- Holds one end of a fixed gear pin in the plastic case of a servo, three places in each.
- Pin: hardened steel, 2 mm diameter, slides in by hand at assembly and must stand true.
- Case: glass-filled nylon, moulded round the bush in a boss of about 6 mm diameter. The plastic stops 0.2 mm short of the bush's gear-side face.
- Gear: its steel end face, turning on the pin, may rub on that face.
- Depth available in the thinnest place: 2.8 mm from the gear-side face to the outer skin, which must stay closed.
- Worst load: 150 N sideways from the pin at stall.
- Yearly need: 300,000.

In bare plastic, 150 N from a 2 mm pin over 1.8 mm of depth would press with 42 MPa and work the hole loose. A bush of 3.6 mm outside lowers that to 150 / (3.6 x 1.8) = 23 MPa and still leaves over 1 mm of plastic round it.

It is 2 mm long, so 0.8 mm of skin stays closed behind it. The 2.01 mm bore lets the pin slide in with hardly any tilt.

I choose brass because it turns and reams fast at this number, and steel can rub on it. The gear then runs on the proud brass face and not on the abrasive glass-filled nylon. Both ends are alike, so it can go into the mould either way round. The outside, shown plain, is knurled for grip.

The model, in CadQuery:

```python
"""Pin bush."""

import cadquery as cq

BUSH_D = 3.6
BUSH_L = 2
BUSH_BORE = 2.01
EDGE = 0.1

result = (
    cq.Workplane("XY")
    .circle(BUSH_D / 2)
    .extrude(BUSH_L)
    .faces("<Z or >Z")
    .edges()
    .chamfer(EDGE)
    .faces(">Z")
    .workplane()
    .hole(BUSH_BORE)
)
```
